Three steel fingers spread inside a disc's 15 mm bore to lift it. Each is carried by one of these parts, which swings about a post. Datum: the disc's centre, z up from the underside of the arm's floor; the post lies on +x.

- Post at (15, 0): 3 mm thick at its shoulder, z 2.6, with 0.5° of taper up to z 14.8. A cover lies at z 15.4.
- Finger at (2.64, 5.66): a knurled 1.8 mm spigot, 2.8 long, above a shoulder at z 5.6. It presses outward with 1 N at z -3.
- A rotor above, z 8.6 to 11.4, drives the part through a radial slot 2.52 wide, centred on the x axis, from radius 4.1 outward.
- A slide passes below, up to z 5.0. Only within 2.85 of the post's axis may the part reach lower.
- The finger moves 1.5 inward. No lubrication; 9,000 a year.

Acetal slides dry on the post and in the slot, and at 9,000 a year one mould makes hub, plate and pin together.

The plate is a rounded triangle round post, pin and finger, 2.8 mm thick from z 5.6 to 8.4. That matches the finger's spigot, clears the slide by 0.6 mm and the rotor by 0.2. The spigot is pressed into a 1.74 mm hole.

The finger pushes about 9 mm below the plate, which tries to cock it. So the hub runs the whole height from the post's shoulder to z 15.2, 12.6 mm. Its bore follows the post's taper with 0.12 mm of play, which also frees it from the mould's core.

The 2.4 mm driving pin stands at (6, 0), on the line from the disc's centre to the post. There the pin and the slot move the same way, so over the finger's stroke the pin travels only 0.14 mm along the slot. It turns about 16° in it, and its flank rubs by a few tenths of a millimetre.

The part in build123d (millimetres):

```python
"""Finger plate. About the disc's centre. Its pin lies on the line from there to its pivot, so it turns in the rotor's slot and hardly travels along it."""

import math
from build123d import *

DISC_BORE = 15
NOSE_H = 17
ARM_T = 2
PIVOT_R = 15
FINGER_D = 2.5
FINGER_LEAD = 65
PIN_R, PIN_D, PLATE_Z, PLATE_T, SPIDER_Z = 6, 2.4, 5.6, 2.8, 8.6


def polar(r, angle, about=(0, 0)):
    return (about[0] + r * math.cos(math.radians(angle)), about[1] + r * math.sin(math.radians(angle)))


CUT = Mode.SUBTRACT


def across(axis, at):
    return {"x": Plane((at, 0, 0), (0, 1, 0), (1, 0, 0)), "y": Plane((0, at, 0), (1, 0, 0), (0, -1, 0)), "z": Plane((0, 0, at))}[axis]


def bend_at(a, b, c):
    """Unit directions into and out of corner b, and the sine of its turn to the left."""
    into, out = (Vector(*b[:2]) - Vector(*a[:2])).normalized(), (Vector(*c[:2]) - Vector(*b[:2])).normalized()
    return into, out, into.cross(out).Z


def inset(corners, by):
    """The outline with every edge moved inward."""
    ring = list(zip([corners[-1], *corners[:-1]], corners, [*corners[1:], corners[0]]))
    way = math.copysign(1, sum(b[0] * c[1] - c[0] * b[1] for _, b, c in ring))
    moved = []
    for a, b, c in ring:
        into, out, turn = bend_at(a, b, c)
        shift = Vector(0, 0, way * by).cross(into + out) / (1 + into.dot(out))
        r = b[2] if len(b) > 2 else 0
        moved.append((b[0] + shift.X, b[1] + shift.Y, max(r - math.copysign(1, turn * way) * by, 0.2) if r else 0))
    return moved


def sketch(corners, plane=Plane.XY):
    rounds = []
    for a, b, c in zip([corners[-1], *corners[:-1]], corners, [*corners[1:], corners[0]]):
        into, out, _ = bend_at(a, b, c)
        r, tip, half = b[2] if len(b) > 2 else 0, Vector(*b[:2]), math.radians(into.get_angle(out)) / 2
        crown = tip + (out - into).normalized() * r * (1 / math.cos(half) - 1) if r else None
        rounds.append((tip - into * r * math.tan(half), crown, tip + out * r * math.tan(half)))
    with BuildSketch(plane) as outline:
        with BuildLine():
            for (start, crown, end), following in zip(rounds, [*rounds[1:], rounds[0]]):
                if crown is not None:
                    ThreePointArc(start, crown, end)
                if (following[0] - end).length > 1e-5:
                    Line(end, following[0])
        make_face()
    return outline.sketch


def lofted(first, last, start, end, axis="z", mode=Mode.ADD):
    return loft([sketch(first, across(axis, start)), sketch(last, across(axis, end))], ruled=True, mode=mode)


def pad(corners, start, end, axis="z", draft=0, mode=Mode.ADD):
    """An extrusion from start to end, which narrows toward its end by the draft."""
    if draft:
        return lofted(corners, inset(corners, abs(end - start) * math.tan(math.radians(draft))), start, end, axis, mode)
    return extrude(sketch(corners, across(axis, start)), amount=end - start, dir=[float(axis == k) for k in "xyz"], mode=mode)


def posts(spots, d, start, end, axis="z", draft=0, mode=Mode.ADD):
    """Round bosses or holes, d across at their start."""
    length, plane = abs(end - start), across(axis, start)
    way = Vector(*[math.copysign(axis == k, end - start) for k in "xyz"])
    with Locations(*[Plane(plane.from_local_coords(spot[:2]), z_dir=way).location for spot in spots]):
        if draft:
            Cone(d / 2, d / 2 - length * math.tan(math.radians(draft)), length, align=(Align.CENTER, Align.CENTER, Align.MIN), mode=mode)
        else:
            Cylinder(d / 2, length, align=(Align.CENTER, Align.CENTER, Align.MIN), mode=mode)


def holes(spots, d, start, end, axis="z", draft=0):
    posts(spots, d, start, end, axis, draft, CUT)


COVER_T = 1.6
POST_D = 3
POST_PLAY = 0.12
HUB_D = 5.2
POST_Z = ARM_T + 0.6
PIVOT_TOP = NOSE_H - COVER_T - 0.2


def pivot_hub(spot, level):
    """A hub from the post's shoulder to the cover, so that its lever cannot cock; the mould parts at level."""
    posts([spot], HUB_D, level, POST_Z)
    posts([spot], HUB_D, level, PIVOT_TOP, draft=0.5)
    holes([spot], POST_D + POST_PLAY, POST_Z, PIVOT_TOP, draft=0.5)


FINGER_SPIGOT = 1.8

pivot, pin, finger, top = (PIVOT_R, 0), (PIN_R, 0), polar((DISC_BORE - FINGER_D) / 2, FINGER_LEAD), PLATE_Z + PLATE_T
with BuildPart() as plate:
    pad(inset([(*spot, 0.1) for spot in (pivot, finger, pin)], -1.8), PLATE_Z, top)
    posts([pin], PIN_D, top, SPIDER_Z + PLATE_T)
    pivot_hub(pivot, PLATE_Z)
    holes([finger], FINGER_SPIGOT - 0.06, PLATE_Z, top)

result = plate.part
```
